The middle panel of a drone's wing needs its upper surface.

- It lies between two motor housings whose faces are 740 mm apart. Both have the same section, with a 330 mm chord.
- Heights above the chord line, measured aft of the leading edge: 7.0 mm at 4; 15.6 at 16.5; 26.6 at 49.5; 32.5 at 99; 29.1 at 165; 16.5 at 247.5; 1.5 at 330.
- It meets the lower surface on the chord line, at nose and tail.
- A foam lattice backs it and the nose seam, and ends 8 mm ahead of the tail. The lattice's windows are up to 44 mm wide, and 176 mm long along the wing, with webs of 4 to 6 mm beside them. Its groove for the spar, 28 mm wide, is open towards this skin from end to end.
- In the sun it may get 30 K warmer than the lattice, and it must not ripple.
- Air load is about 0.7 kPa at 3 g. Salt spray.
- 20 a year.

Heat, not air load, sets the thickness. ASA stands sun and salt, but grows by 0.00009 per kelvin, so 30 K puts a strain of 0.0027 into a skin that is held by its core, along the wing and across it alike. Squeezed both ways, it bulges in and out by turns from window to window, and the thin foam webs cannot be trusted to keep it from tilting over them. Over a long 44 mm window a 1.05 mm skin then buckles at about 0.6 × (1.05/44)² = 0.0003. There it ripples in the sun, at an eighth of the strain that it must bear, and only a skin of 3 mm, nearly three times as heavy, would not. So I ask the lattice's designer to narrow the windows to 15 mm at most, where the skin bears 0.6 × (1.05/15)² = 0.0029. At 0.8 mm that would fall to 0.0017, and it would ripple even there. The spar's groove is too wide as well, and I ask the same designer to fill it above the spar with a strip of the same foam, 28 mm wide and from end to end, glued to the skin. The skin keeps its 1.05 mm for that lattice, and must not be glued to one that lacks the narrower windows or the strip.

The sheet is formed in a hollow tool, because the outside is the face that must match the housings and carry the air. The shape is the same from end to end and opens towards the chord line, so it leaves the tool freely.

It is trimmed to 739.6 mm, which leaves 0.19 mm for adhesive at each end, and 0.09 mm above the chord line for the seam. There is no flange: the lattice backs the nose edge and holds both skins to within 8 mm of the tail, and the outside stays smooth. Paint finishes it.

The part in build123d (millimetres):

```python
"""Centre upper skin."""

import math
from bisect import bisect
from functools import cache
from build123d import *

TRACK = 810  # between the middle planes of the motor housings
SEAM = 0.09  # each formed skin stands this far off its seam, for the adhesive
BOND = 0.19  # adhesive between each end of the skin and its motor housing
ROOT_CHORD, TIP_CHORD = 330, 238
STUB = 35  # half width of the wing section that is part of a nacelle
ROOT_X, TIP_X = TRACK / 2 + STUB, 1500
WING_SECTION = [(-100, 0), (-75, -0.95), (-50, -1.9), (-30, -2.66), (-15, -3.1), (-5, -2.6), (-1.25, -1.55), (0, 0),
                (1.25, 2.1), (5, 4.7), (15, 8), (30, 9.7), (50, 8.6), (75, 4.65), (100, 0)]  # per cent of the chord, underside first
EDGE = 1.5  # half thickness of all trailing edges
WING_WALL = 1.05
ROOT_GAP = 0.2
ROOT_FLANGE = 2
FLAP_CHORD = 62
FLAP_R = 8.5
HALF_FLAP = {"aileron": 262, "elevator": 380, "rudder": 84}  # two halves lie on each hinge tube
AILERON_X = 1130
BRACKET_W = 4
FLAP_PLAY = 0.3
COVE = 9.5
HORN_T = 3
COVER = (54, 66)
COVER_AT = (-15, -69)


def faired(rows, at):
    """A table of offsets read at any station, on curves that pass through its rows and never overshoot them."""
    k = min(max(bisect([r[0] for r in rows], at) - 1, 0), len(rows) - 2)
    step = rows[k + 1][0] - rows[k][0]
    t = (at - rows[k][0]) / step
    rate = lambda i, j: (rows[i + 1][j] - rows[i][j]) / (rows[i + 1][0] - rows[i][0])

    def slope(i, j):
        p, q = rate(max(i - 1, 0), j), rate(min(i, len(rows) - 2), j)
        return 2 * p * q / (p + q) if p * q > 0 else 0

    return [(1 + 2 * t) * (1 - t) ** 2 * rows[k][j] + t * t * (3 - 2 * t) * rows[k + 1][j]
            + step * t * (1 - t) * ((1 - t) * slope(k, j) - t * slope(k + 1, j)) for j in range(1, len(rows[0]))]


def spaced(first, last, count, crowd=0.0):
    """Stations from first to last; crowd draws them together toward both ends."""
    shares = [k / (count - 1) for k in range(count)]
    return [first + (last - first) * (s - crowd * math.sin(2 * math.pi * s) / (2 * math.pi)) for s in shares]


def inset(shape, station, t, wall):
    """The point t of a section, moved to its left by a wall that is measured square to the lofted surface."""
    along = shape(station, t + 1e-4) - shape(station, t - 1e-4)
    inward = 1j * along / abs(along)
    taper = ((shape(station + 0.1, t) - shape(station - 0.1, t)) / inward).real / 0.2
    return shape(station, t) + inward * wall * math.hypot(1, taper)


def outline(place, *runs):
    """A face bounded by one spline through each run of points, closed by a straight line if need be."""
    runs = [[Vector(place(p)) for p in run] for run in runs]
    edges = [Edge.make_spline(run, parameters=list(range(len(run)))) for run in runs]
    if (runs[-1][-1] - runs[0][0]).length > 1e-6:
        edges.append(Edge.make_line(runs[-1][-1], runs[0][0]))
    return Face(Wire(edges))


def lofted(sections, ruled=False):
    with BuildPart() as body:
        loft(sections, ruled=ruled)
    return body.part


def chord_at(x):
    return ROOT_CHORD + (TIP_CHORD - ROOT_CHORD) * max(abs(x) - ROOT_X, 0) / (TIP_X - ROOT_X)


WING_TABLE = [(math.copysign(math.sqrt(abs(at) / 100), at), height / 100) for at, height in WING_SECTION]


def wing_point(chord, s):
    """A point (y + iz) of the wing section: s is 1 at the upper trailing edge, 0 at the nose, -1 at the lower one."""
    return complex(chord * s * s, chord * faired(WING_TABLE, s)[0] + EDGE * s * abs(s))


def wing_section(x, chord, wall=0.0, front=0.0, thickness=1.0):
    end = math.sqrt(1 - max(wall, 16 * (wall + 0.3 - EDGE)) / chord)
    points = [inset(lambda _, s: wing_point(chord, -s), 0, s, wall) for s in spaced(-end, end, 37)]
    return outline(lambda p: (x, front + p.real, p.imag * thickness), points)


@cache
def wing_body(first, last, wall=0.0):
    """The wing between two stations, less a wall; the taper of an outer panel runs on past its ends."""
    chord = lambda x: ROOT_CHORD + (TIP_CHORD - ROOT_CHORD) * (abs(x) - ROOT_X) / (TIP_X - ROOT_X) * (first * last > 0)
    return lofted([wing_section(x, chord(x), wall) for x in (first, last)], ruled=True)


def block(xs, ys, zs):
    return Solid.make_box(*(abs(b - a) for a, b in (xs, ys, zs)), Plane((min(xs), min(ys), min(zs))))


def aileron_hinge(side):
    """The hinge's frame in the wing's own; it lies parallel to the trailing edge and to the flat underside."""
    on_underside = lambda x, s: Vector(side * x, wing_point(chord_at(x), s).real, wing_point(chord_at(x), s).imag)
    edge = on_underside(AILERON_X, -1)
    along = (on_underside(AILERON_X + 200, -1) - edge).normalized() * side
    up = along.cross(edge - on_underside(AILERON_X, -0.65)).normalized()
    centre = edge - up.cross(along) * math.sqrt(FLAP_CHORD ** 2 - (FLAP_R - EDGE) ** 2) + up * FLAP_R
    return Plane(centre + along * side * (AILERON_X - abs(centre.X)), along, up).location


def flap_span(kind):
    return 2 * HALF_FLAP[kind] + 3 * BRACKET_W + HORN_T + 4 * FLAP_PLAY


def flap_notch(kind):
    with BuildPart() as notch:
        with BuildSketch():
            with Locations((0, -COVE)):
                RectangleRounded(flap_span(kind) + 2, FLAP_CHORD + COVE + 12, 3.5, align=(Align.CENTER, Align.MIN))
        extrude(amount=40, both=True)
    return notch.part


def bay_prism(size, low, high, grow=0.0):
    with BuildPart() as prism:
        with BuildSketch(Plane.XY.offset(low)):
            with Locations(COVER_AT):
                RectangleRounded(size[0] + 2 * grow, size[1] + 2 * grow, 3.5 + grow)
        extrude(amount=high - low)
    return prism.part


SKIN_X = {"centre": (STUB - TRACK / 2 + BOND, TRACK / 2 - STUB - BOND), "outer": (ROOT_X + ROOT_GAP + ROOT_FLANGE + BOND, TIP_X - BOND)}


def skin_body(side, wall=0.0):
    """The body that a pair of skins is cut from: side 0 is the centre panel."""
    return wing_body(side * (ROOT_X - 20), side * (TIP_X + 20), wall) if side else wing_body(-TRACK / 2, TRACK / 2, wall)


side = 0
upper = True

with BuildPart() as skin:
    add(skin_body(side) & block([x * (side or 1) for x in SKIN_X["outer" if side else "centre"]], (-10, 400), (SEAM, 60) if upper else (-30, -SEAM)))
    add(skin_body(side, WING_WALL), mode=Mode.SUBTRACT)
    if side:
        add(aileron_hinge(side) * flap_notch("aileron"), mode=Mode.SUBTRACT)
        if not upper:
            add(aileron_hinge(side) * bay_prism(COVER, -20, -3, 0.3), mode=Mode.SUBTRACT)

result = skin.part
```
